A robot's wheel runs on two 608 ball bearings, and one end screw clamps everything on the axle. This part goes between the two bearings and carries the clamping force past them.

- Measured from the hub's inner face, the hub is 24 mm wide. Each bearing is 7 mm wide and sits flush with its end of the hub.
- The hub's bore between the bearings is 18 mm.
- The axle is 7.99 mm in diameter and does not turn.
- The bearings' inner rings are 12.5 mm outside. The outer rings, with a bore of 13 mm, turn with the wheel and must not be touched.
- Clamping force: 2 kN.
- The bearings must carry no side load from the screw.
- Dry indoor use. Needed: 20 a year.

Length is what matters here. The bearings leave 24 − 2 × 7 = 10 mm between them, so the ring is 10 mm long. A shorter one would let the screw draw the inner rings together and load the balls sideways.

Its outside diameter is 12 mm, under the inner rings' 12.5 mm, so it cannot rub on the turning outer rings. The 8.2 mm bore slides over the axle with 0.1 mm a side.

Both outer edges have a 0.3 mm chamfer, which leaves end faces of 11.4 mm outside and 8.2 mm inside, or 49 mm². At 2 kN they carry 41 MPa. Aluminium 6061-T6 yields at about 276 MPa, so steel is not needed. Turning from bar gives the bore and square ends.

The part in CadQuery (millimetres):

```python
"""Bearing spacer."""

import cadquery as cq

WHEEL_W = 24
BEARING_W = 7
EDGE_BREAK = 0.3
STANDOFF_D = 12
SPACER_BORE = 8.2
SPACER_L = WHEEL_W - 2 * BEARING_W

result = (
    cq.Workplane("XY")
    .circle(STANDOFF_D / 2)
    .extrude(SPACER_L)
    .faces("<Z or >Z")
    .edges()
    .chamfer(EDGE_BREAK)
    .cut(cq.Workplane("XY").circle(SPACER_BORE / 2).extrude(SPACER_L))
)
```
